- Carries one rotor, its motor and a light, and folds up by 90° for packing. Datum: craft's centre (x along the arm), ground (z).
- Hinge: 2 mm pin at x 26.7, z 31, between cheeks 10.1 mm apart that end at x 33.8. Stops: a bridge at z 27.6 under x 33, and an edge at x 23.3.
- Each cheek has a groove 2.2 mm inboard of the pin and 3.9 mm below, and one 3.9 mm outboard and 2.2 mm below. Click into them.
- A lock presses down at x 32.6, z 34.4.
- Rotor at x 110: two 2 x 4 x 3 mm bushes centred at z 17.5 and 29.6; gear of 11.6 mm radius, z 32.4 to 34.
- Motor: 8.5 x 20 mm, upper face at x 96.85, z 30; 4.5 mm pinion above. It must come out downward.
- Light board, seen from above: 0.8 mm thick, x 42.3 to 60.5, 10.2 to 4.8 mm wide.
- Below: four 0.7 mm leads to the hinge, a cover with a hook at x 103 and a screw at x 39, and later a guard.
- Thrust: 0.49 N. Hard landings.
- 400,000 a year.

Hinge, click, motor seat and bearing tube must stay in line, so they form one ABS moulding.

The back arches at 118 mm radius and narrows from 20.6 to 10 mm, with 1.1 mm walls and open below for the leads. Because the light's window interrupts the back, two 1.2 mm spars run on from the hinge tongue to the pod, and the light board lies on them. Slotted webs between them grip the leads.

The tongue is 9.8 mm wide with a 2.06 mm eye, free on the pin, and a tail rounded to 3.4 mm. A slot under the eye frees a leaf in each wall, 0.9 mm thick at its tip, which carries the pip. No spring is needed.

The motor slides up to a shoulder at z 30. Three ribs on an 8.41 mm circle grip the can, which scatters less than a full bore would. Bush seats are 3.96 mm for a press. The tray clears the gear by 0.4 mm. Three 2 mm sockets below it can take a guard.

The model, in FreeCAD:

```python
"""Arm."""

import math

import FreeCAD as App
import Part
from FreeCAD import Vector

ROTOR_X = 110
DECK = 34.4  # top of the frame and of the arms' roots
WALL = 1.1
DRAFT = 0.6
PLAY = 0.1
PILOT_D = 1.35
PILOT_DEPTH = 4.7
BOSS_D = 3.8
FOLD_X = 26.7
FOLD_Z = 31
TONGUE_R = DECK - FOLD_Z
TONGUE_HALF, TONGUE_WALL, TONGUE_TOP_X = 4.9, 2.3, 25.3
CHEEK_IN = 5.05
CHEEK_Z = 23.5
TONGUE_EYE_D = 2.06
CLICK_AT, CLICK_FLAT, CLICK_FLANK = (2.2, 3.9), 0.7, 45  # the pip lies that far behind and below the pin
CLICK_GIVE = 0.3
LEAF_T, LEAF_H, LEAF_SLOT, LEAF_ROOT_X, LEAF_HEEL_X = 0.9, 1.8, 1, 30.4, 32  # it grows from that thickness at its tip to the wall's at its heel
CLICK_X, CLICK_Z = FOLD_X - CLICK_AT[0], FOLD_Z - CLICK_AT[1]
CLICK_Y = CHEEK_IN + (CLICK_Z - CHEEK_Z) * math.tan(math.radians(DRAFT)) + CLICK_GIVE
LEAF_Z = (CLICK_Z - LEAF_H / 2, CLICK_Z + LEAF_H / 2)
SHOULDER_X, WAIST_X = 34, 94
SHOULDER_HALF, WAIST_HALF = 10.3, 5
ARCH_R, SKIRT, BEVEL = 118, 4, 0.9
WINDOW, WINDOW_CORNER = ((42, 5.4), (60.6, 2.4)), 0.6  # x and half width of each end
SPAR_Y, SPAR_T = (4.15, 1.5), 1.2  # two spars run from the tongue to the pod: their middle at each end
SPAR_EDGE = ((62, 25.1), (90.5, 16.8))  # x, z of their lower edge, half way and at the end
TIE_X, TIE_W, TIE_SINK = (50, 59), 1, 2.6  # where a spar crosses the window's edge, a ledge that wide and deep ties it to the back
WEDGE_HALF, WEDGE_NOSE_X, WEDGE_NOSE_R, WEDGE_H = 3.9, 39, 1.7, 1.2
GUSSET_X, GUSSET_Z = 84, 27
COVER_SCREW_X, COVER_SEAT_Z = 39, 28.2
SLOT_Y, SLOT_W = 1.85, 1.3  # each pair of leads is pressed into a slot, which grips it
CLAMP_Z, CLAMP_GAP = 28.8, 0.6  # at the shoulder a tooth on the diffuser enters each slot and pinches the pair
CLIP_X, CLIP_SINK = (65, 77), 2.4  # slotted webs between the spars carry the motor's pair, that far under the back
GEAR_CENTRES = 13.15
MOTOR_X, MOTOR_Z = ROTOR_X - GEAR_CENTRES, 30
MOTOR_D = 8.5
MOTOR_SEAT_D, MOTOR_RIB, PINION_HOLE_D = 8.41, (0.8, 11), 5.4
TRAY_R, TRAY_FLOOR, TRAY_TOP, TRAY_WALL = 13, 31, 33.6, 0.95
TRAY_LIP, TRAY_LIP_H = 0.3, 0.6
SLEEVE_R, POD_STEP_X = 5.5, MOTOR_X - 0.5
POD_X, POD_END_X, POD_END_HALF, POD_Z = 91.3, 104.2, 3.8, 6.2
POD_HEEL_X = 100  # where the slanted lower edge turns level
POD_WINDOW_HALF, POD_WINDOW_Z = 2.5, (7.3, 14.3)
TUBE_D, TUBE_Z = 7.5, 16.2
GUARD_SOCKETS = ((7.5, 0), (3, 6.5), (3, -6.5))  # from the rotor's axis
GUARD_D, GUARD_BORE, GUARD_Z = 4.1, 2, 23
BRACKET_X, BRACKET_Y, BRACKET_H = (100.3, 101.4), 7.6, 3.5  # the blend from each side of the pod to the tray
BUSH_L = 3
BUSH_SEAT_D = 3.96
UPPER_BUSH_Z = TRAY_FLOOR + PLAY - BUSH_L
LOWER_BUSH_Z = TUBE_Z - 2 * PLAY  # it stands out of the tube, so the collar runs on bronze alone
STRIP_SINK, BOARD_T = 0.3, 0.8  # it fills the window, that far under the back, and lies on the spars

UP = Vector(0, 0, 1)


def lean(height, angle=DRAFT):
    return abs(height) * math.tan(math.radians(angle))


def polar(r, degrees):
    return r * math.cos(math.radians(degrees)), r * math.sin(math.radians(degrees))


def both_sides(half):
    """An outline that is symmetric about its first axis, from one half."""
    return [*half, *((a, -b) for a, b in reversed(half) if b)]


def outline(points, at):
    """A face through (a, b) corners, which at() puts in space; a corner (a, b, c, d) is reached by an arc through (a, b) that ends at (c, d)."""
    edges, here = [], at(*points[-1][-2:])
    for p in points:
        end = at(*p[-2:])
        curve = Part.LineSegment(here, end) if len(p) == 2 else Part.Arc(here, at(*p[:2]), end)
        edges.append(curve.toShape())
        here = end
    return Part.Face(Part.Wire(edges))


def plan(points, z):
    return outline(points, lambda x, y: Vector(x, y, z))


def oblong(x, y):
    return [(x[0], y[0]), (x[1], y[0]), (x[1], y[1]), (x[0], y[1])]


def loft(sections, ruled=False):
    return Part.makeLoft([s.OuterWire for s in sections], True, ruled, False, 8)


def drafted(points, z0, z1, angle=DRAFT):
    """A prism on a straight-sided outline that narrows from z0 to z1."""
    n, inset = len(points), lean(z1 - z0, angle)
    turn = math.copysign(1, sum(a[0] * b[1] - a[1] * b[0] for a, b in zip(points, points[1:] + points[:1])))
    corners = [Vector(x, y, 0) for x, y in points]
    sides = [(corners[(k + 1) % n] - corners[k]).normalize() for k in range(n)]
    inward = [Vector(-s.y * turn, s.x * turn, 0) for s in sides]
    small = [p + (inward[k - 1] + inward[k]) * (inset / (1 + inward[k - 1].dot(inward[k]))) for k, p in enumerate(corners)]
    return loft([plan(points, z0), plan([(p.x, p.y) for p in small], z1)], True)


def peg(x, y, d, z0, z1, angle=DRAFT, seam=0):
    """A round boss or core pin, d across at z0, that narrows toward z1; its seam faces that many degrees from +x."""
    base, height = Vector(x, y, min(z0, z1)), abs(z1 - z0)
    if angle:
        wide, narrow = d / 2, d / 2 - lean(height, angle)
        low, high = (wide, narrow) if z1 > z0 else (narrow, wide)
        solid = Part.makeCone(low, high, height, base)
    else:
        solid = Part.makeCylinder(d / 2, height, base)
    return solid.rotated(base, UP, seam) if seam else solid


def across(points, half):
    """A side profile (x, z), drawn out to both sides."""
    return outline(points, lambda x, z: Vector(x, -half, z)).extrude(Vector(0, 2 * half, 0))


def block(x, y, z):
    (x0, x1), (y0, y1), (z0, z1) = sorted(x), sorted(y), sorted(z)
    return Part.makeBox(x1 - x0, y1 - y0, z1 - z0, Vector(x0, y0, z0))


def turned(points, x=0):
    """A profile (radius, z), revolved about the upright through x."""
    return outline(points, lambda r, z: Vector(x + r, 0, z)).revolve(Vector(x, 0, 0), UP, 360)


def arch(x, below=0):
    """Height of the arm's back, or of a line that far inside it."""
    return DECK - ARCH_R + math.sqrt((ARCH_R - below) ** 2 - (x - SHOULDER_X) ** 2)


def along_arch(x0, x1, below):
    return [(x0, arch(x0, below)), ((x0 + x1) / 2, arch((x0 + x1) / 2, below), x1, arch(x1, below))]


def half_width(x):
    return WAIST_HALF + (SHOULDER_HALF - WAIST_HALF) * ((WAIST_X - x) / (WAIST_X - SHOULDER_X)) ** 2


def arm_sections(x0, x1, inset):
    """Cuts through the arm's back and skirts, or through the room that lies one wall inside."""
    cuts = []
    for k in range(7):
        x = x0 + (x1 - x0) * k / 6
        half, top, knee, hem = half_width(x) - inset, arch(x, inset), arch(x, BEVEL + 0.6 * inset), arch(x, 2 * SKIRT + inset)
        slope = lambda z: lean(1, 2) * (z - arch(x, SKIRT))
        side = [(half - slope(hem), hem), (half - slope(knee), knee), (half - slope(knee) - BEVEL + 0.4 * inset, top)]
        cuts.append(outline([*side, *((-y, z) for y, z in reversed(side))], lambda y, z: Vector(x, y, z)))
    return cuts


def lower_edge():
    """The lower edge of skirt and pod, from the shoulder outward."""
    return [*along_arch(SHOULDER_X, POD_X, SKIRT), (POD_HEEL_X, POD_Z), (POD_END_X + 1, POD_Z)]


def pod_step(z):
    """Where the round sleeve gives way to the pod's flat sides."""
    return POD_STEP_X + lean(z)


def strip_plane():
    """The back of the light strip, which shows in the window: its start, the way along it and its normal, which points down."""
    a, b = (Vector(x, 0, arch(x, STRIP_SINK)) for x in (WINDOW[0][0] + 3 * PLAY, WINDOW[1][0] - PLAY))
    along = (b - a).normalize()
    return a, along, along.cross(Vector(0, -1, 0))


def window(below=0):
    """The window in the arm's back, down to the light strip's seat or that much further."""
    prism = plan(both_sides(WINDOW), DECK - SKIRT * 2).extrude(Vector(0, 0, 2 * SKIRT))
    prism = prism.makeFillet(WINDOW_CORNER, [e for e in prism.Edges if e.BoundBox.ZLength > SKIRT])
    start, along, down = strip_plane()
    seat = [start + down * (BOARD_T + below) + along * u for u in (-10, 30)]
    return prism.common(across([*((p.x, p.z) for p in seat), *((p.x, p.z + 10) for p in reversed(seat))], 10))


def window_half(x):
    (x0, y0), (x1, y1) = WINDOW
    return y0 + (y1 - y0) * (x - x0) / (x1 - x0)


def spar_y(x):
    return SPAR_Y[0] + (SPAR_Y[1] - SPAR_Y[0]) * (x - SHOULDER_X) / (SPAR_EDGE[1][0] - SHOULDER_X)


def spar_side():
    """The spars' outline from the side, drawn across the whole arm."""
    root, end = SHOULDER_X - 0.5, SPAR_EDGE[1][0]
    return across([(root, FOLD_Z - TONGUE_R + PLAY), (*SPAR_EDGE[0], *SPAR_EDGE[1]), *along_arch(end, root, 0.5)], 10)


def fold_hole(d, half):
    return Part.makeCylinder(d / 2, 2 * half, Vector(FOLD_X, -half, FOLD_Z), Vector(0, 1, 0))


def click_half(below):
    """Half the width of a fold's pip, that far under its flat."""
    return CLICK_FLAT / 2 + below / math.tan(math.radians(CLICK_FLANK))


def leaf_plan(side):
    """A leaf from above, from its slanted inner face outward."""
    tip = CLICK_X - LEAF_H / 2 - PLAY
    return plan([(x, side * y) for x, y in ((tip, TONGUE_HALF), (tip, TONGUE_HALF - LEAF_T), (LEAF_HEEL_X, TONGUE_HALF - TONGUE_WALL + PLAY), (LEAF_HEEL_X, TONGUE_HALF))], LEAF_Z[0])


def click_leaf(side):
    """The leaf under that wall of the tongue, with the cone at its tip."""
    floor, high = FOLD_Z - TONGUE_R, CLICK_Y - TONGUE_HALF
    profile = [(CLICK_X, LEAF_Z[1]), (CLICK_X - LEAF_H / 2, CLICK_Z, CLICK_X, LEAF_Z[0]), (LEAF_HEEL_X - floor + LEAF_Z[0], LEAF_Z[0]), (LEAF_HEEL_X, floor), (LEAF_HEEL_X, LEAF_Z[1])]
    pip = Part.makeCone(click_half(high), click_half(0), high, Vector(CLICK_X, side * TONGUE_HALF, CLICK_Z), Vector(0, side, 0))
    return across(profile, 10).common(leaf_plan(side).extrude(Vector(0, 0, LEAF_H))).fuse(pip)


def lead_slot(x, y, roof):
    """A slot for one pair of leads in a web at x, with a lead-in at its mouth."""
    half = SLOT_W / 2
    profile = both_sides([(roof, half), (roof - 1.1, half), (roof - 3.1, half + 0.8)])
    return outline(profile, lambda z, a: Vector(x - 1, y + a, z)).extrude(Vector(2, 0, 0))


def wedge_plan(inset, z):
    """The wedge on the shoulder from above, or a line that far inside it."""
    tip = polar(WEDGE_NOSE_R, 65)
    slope = (WEDGE_HALF - tip[1]) / (WEDGE_NOSE_X + tip[0] - SHOULDER_X - PLAY)
    r, back = WEDGE_NOSE_R - inset, SHOULDER_X + PLAY + inset
    nose = polar(r, 65)
    half = nose[1] + slope * (WEDGE_NOSE_X + nose[0] - back)
    return plan([(back, -half), (WEDGE_NOSE_X + nose[0], -nose[1]), (WEDGE_NOSE_X + r, 0, WEDGE_NOSE_X + nose[0], nose[1]), (back, half)], z)


def tray_plan(inset, z):
    """The gear tray from above, blended into the motor sleeve, or a line that far inside it."""
    blend = 1.6
    y = SLEEVE_R - 0.2 + blend
    x = ROTOR_X - math.sqrt((TRAY_R + blend) ** 2 - y ** 2)  # x, y: centre of the blend
    bearing = math.degrees(math.atan2(y, x - ROTOR_X))
    r, back, half = TRAY_R - inset, MOTOR_X - PLAY + inset, SLEEVE_R - 0.2 - inset
    touch, middle = polar(r, bearing), polar(blend + inset, (bearing - 270) / 2)
    return plan([(back, half), (back, -half), (x, -half),
                 (x + middle[0], -y - middle[1], ROTOR_X + touch[0], -touch[1]),
                 (ROTOR_X + r, 0, ROTOR_X + touch[0], touch[1]),
                 (x + middle[0], y + middle[1], x, half)], z)


tail, floor = FOLD_X - TONGUE_R, FOLD_Z - TONGUE_R
inner = TONGUE_HALF - TONGUE_WALL

# arched back with its window, and motor sleeve
arm = loft(arm_sections(SHOULDER_X, MOTOR_X - 1, 0))
arm = arm.fuse(peg(MOTOR_X, 0, 2 * SLEEVE_R, POD_Z, TRAY_TOP).common(block((0, MOTOR_X), (-10, 10), (0, DECK))))
pod = drafted(both_sides([(MOTOR_X - 1, SLEEVE_R + 0.35), (MOTOR_X + 2.6, SLEEVE_R - 0.1), (POD_END_X, POD_END_HALF)]), MOTOR_Z, POD_Z - 1)
arm = arm.fuse(pod.common(across([(pod_step(0), 0), (pod_step(DECK), DECK), (ROTOR_X, DECK), (ROTOR_X, 0)], 10)))
arm = arm.cut(across([*lower_edge(), (POD_END_X + 1, -5), (SHOULDER_X, -5)], 20))
arm = arm.cut(across([(SHOULDER_X, arch(SHOULDER_X, SKIRT)), (SHOULDER_X + lean(SKIRT + 1), DECK + 1), (SHOULDER_X - 1, DECK + 1)], 20))
gusset = drafted(oblong((GUSSET_X, POD_X + 1), (-0.7, 0.7)), arch(POD_X + 1, 1), GUSSET_Z + 1)
arm = arm.fuse(gusset.common(across([(GUSSET_X, arch(GUSSET_X, 0.2)), (POD_X + 1, GUSSET_Z), (POD_X + 1, arch(POD_X + 1, 0.5))], 2)))
arm = arm.cut(loft(arm_sections(SHOULDER_X + WALL, MOTOR_X - 1.3, WALL)))
arm = arm.cut(window(WALL))

# tongue, with a round tail about the pin
profile = [(FOLD_X, DECK), (tail, FOLD_Z, FOLD_X, floor), (SHOULDER_X, floor), (SHOULDER_X, DECK - SKIRT), (SHOULDER_X + 0.5, FOLD_Z), (SHOULDER_X + 0.5, DECK - 0.1), (SHOULDER_X + 0.1, DECK)]
tongue = across(profile, 10).fuse(block((TONGUE_TOP_X, FOLD_X), (-10, 10), (FOLD_Z, DECK)))
arm = arm.fuse(tongue.common(drafted(oblong((0, 50), (-TONGUE_HALF, TONGUE_HALF)), floor, DECK + 1)))
arm = arm.cut(drafted(oblong((0, SHOULDER_X + 2), (-inner, inner)), floor - 1, DECK - WALL - PLAY))
arm = arm.cut(block((0, TONGUE_TOP_X), (-inner + 0.1, inner - 0.1), (FOLD_Z, DECK)))
arm = arm.cut(fold_hole(TONGUE_EYE_D, TONGUE_HALF))

# a slot under the eyes frees the detent's two leaves
end, low, high = LEAF_ROOT_X - LEAF_SLOT / 2, LEAF_Z[1], LEAF_Z[1] + LEAF_SLOT
slot = across([(tail, low), (end, low), (LEAF_ROOT_X, (low + high) / 2, end, high), (tail, high)], TONGUE_HALF)
arm = arm.cut(slot.fuse(block((tail, end), (-TONGUE_HALF, TONGUE_HALF), (floor, low))))
arm = arm.fuse([click_leaf(s) for s in (1, -1)])

# the tongue's walls run on as spars to the pod; in the window the light strip lies on them
ends = (SHOULDER_X - 1, SPAR_EDGE[1][0] + 1)
for s in (1, -1):
    spar = [(x, s * (spar_y(x) + t * SPAR_T / 2)) for x, t in zip(ends + ends[::-1], (-1, -1, 1, 1))]
    arm = arm.fuse(spar_side().common(drafted(spar, DECK, SPAR_EDGE[1][1] - 1, 0.5)).cut(window()))
    tie = [*((x, s * spar_y(x)) for x in TIE_X), *((x, s * (window_half(x) + TIE_W)) for x in reversed(TIE_X))]
    ledge = across([*along_arch(*TIE_X, 0.5), *along_arch(*reversed(TIE_X), TIE_SINK)], 10)
    arm = arm.fuse(ledge.common(drafted(tie, DECK, SPAR_EDGE[0][1])).cut(window()))

# webs between the spars, with the slots for the leads
x, half = SHOULDER_X + PLAY + WALL / 2, spar_y(SHOULDER_X)
web = drafted(oblong((SHOULDER_X - PLAY, x + WALL / 2 + PLAY), (-half, half)), DECK - 0.5, floor + 2 * PLAY)
arm = arm.fuse(web.cut([lead_slot(x, s * SLOT_Y, CLAMP_Z + CLAMP_GAP / 2) for s in (1, -1)]))
for x in CLIP_X:
    web = drafted(oblong((x - SPAR_T / 2, x + SPAR_T / 2), (-spar_y(x), spar_y(x))), arch(x), arch(x, SKIRT))
    arm = arm.fuse(web.common(spar_side()).cut(lead_slot(x, 0, arch(x, CLIP_SINK))))

# wedge on the shoulder
arm = arm.fuse(loft([wedge_plan(0, DECK - 0.5), wedge_plan(lean(WEDGE_H + 0.5, 3), DECK + WEDGE_H)], True))

# boss for the diffuser's screw
arm = arm.fuse(peg(COVER_SCREW_X, 0, BOSS_D, arch(COVER_SCREW_X, 0.6), COVER_SEAT_Z))
arm = arm.cut(peg(COVER_SCREW_X, 0, PILOT_D, COVER_SEAT_Z, COVER_SEAT_Z + PILOT_DEPTH))

# gear tray, shaft tube and the sockets for a guard
arm = arm.fuse(loft([tray_plan(0, MOTOR_Z), tray_plan(lean(TRAY_TOP - MOTOR_Z, 1), TRAY_TOP)], True))
arm = arm.fuse(peg(ROTOR_X, 0, 2 * (TRAY_R + TRAY_LIP), MOTOR_Z, MOTOR_Z + TRAY_LIP_H, 0, seam=180))
arm = arm.cut([peg(x, 0, 2 * r, TRAY_TOP, TRAY_FLOOR, 1, seam) for x, r, seam in ((ROTOR_X, TRAY_R - TRAY_WALL, 180), (MOTOR_X, MOTOR_D / 2, 0))])
arm = arm.fuse(peg(ROTOR_X, 0, TUBE_D, MOTOR_Z, TUBE_Z))
arm = arm.fuse(drafted(oblong((POD_END_X - 1, ROTOR_X - 3), (-0.8, 0.8)), MOTOR_Z, TUBE_Z + 0.4))
arm = arm.fuse([peg(ROTOR_X + x, y, GUARD_D, MOTOR_Z, GUARD_Z) for x, y in GUARD_SOCKETS])
for x, y in GUARD_SOCKETS:
    rib = math.hypot(x, y) + 1
    gusset = drafted(oblong((rib, TRAY_R), (-0.55, 0.55)), MOTOR_Z, GUARD_Z)
    gusset = gusset.common(across([(rib, MOTOR_Z), (TRAY_R - 0.6, MOTOR_Z), (rib + 2, GUARD_Z + 2.5), (rib, GUARD_Z + 2.5)], 2))
    gusset.rotate(Vector(0, 0, 0), UP, math.degrees(math.atan2(y, x)))
    gusset.translate(Vector(ROTOR_X, 0, 0))
    arm = arm.fuse(gusset)
wall = POD_END_HALF + 0.7
blend = outline([(wall, MOTOR_Z), (BRACKET_Y, MOTOR_Z), (BRACKET_Y - 1.8, MOTOR_Z - 1.3, wall, MOTOR_Z - BRACKET_H - 1)], lambda y, z: Vector(BRACKET_X[0], y, z))
bracket = blend.extrude(Vector(BRACKET_X[1] - BRACKET_X[0], 0, 0))
arm = arm.fuse([bracket, bracket.mirror(Vector(0, 0, 0), Vector(0, 1, 0))])
arm = arm.cut([peg(ROTOR_X + x, y, GUARD_BORE, GUARD_Z, MOTOR_Z - 1) for x, y in GUARD_SOCKETS])

# seats of the two 2 x 4 x 3 bushes, each with a lead-in
r, upper, lower = BUSH_SEAT_D / 2, UPPER_BUSH_Z, LOWER_BUSH_Z + BUSH_L
arm = arm.cut(turned([(0, TUBE_Z), (r + 0.3, TUBE_Z), (r, TUBE_Z + 0.3), (r, lower), (r - 0.35, lower), (r - 0.35 - lean(upper - lower), upper),
                      (r, upper), (r, TRAY_FLOOR - 0.3), (r + 0.3, TRAY_FLOOR), (0, TRAY_FLOOR)], ROTOR_X))

# seat of the 8.5 mm motor can, with a shoulder to stop on and three straight ribs that grip
r = MOTOR_D / 2
arm = arm.cut(turned([(0, 0), (r + lean(MOTOR_Z), 0), (r, MOTOR_Z), (PINION_HOLE_D / 2, MOTOR_Z), (PINION_HOLE_D / 2, TRAY_TOP), (0, TRAY_TOP)], MOTOR_X))
wide, low = MOTOR_RIB[0], MOTOR_Z - MOTOR_RIB[1]
grip = across([(r + 0.3, low), (MOTOR_SEAT_D / 2, low + 1), (MOTOR_SEAT_D / 2, MOTOR_Z), (r + 0.3, MOTOR_Z)], wide / 2)
arm = arm.fuse([grip.rotated(Vector(0, 0, 0), UP, angle).translated(Vector(MOTOR_X, 0, 0)) for angle in (-60, 60, 180)])

# pocket and window that take the diffuser's hook
arm = arm.cut(drafted(both_sides([(MOTOR_X + 2, POD_END_HALF - 0.5), (POD_END_X - 1.3, POD_WINDOW_HALF + 0.2)]), POD_Z, MOTOR_Z - PLAY))
arm = arm.cut(block((POD_END_X - 2, POD_END_X + 1), (-POD_WINDOW_HALF, POD_WINDOW_HALF), POD_WINDOW_Z))

result = arm.removeSplitter()
Part.show(result)
```
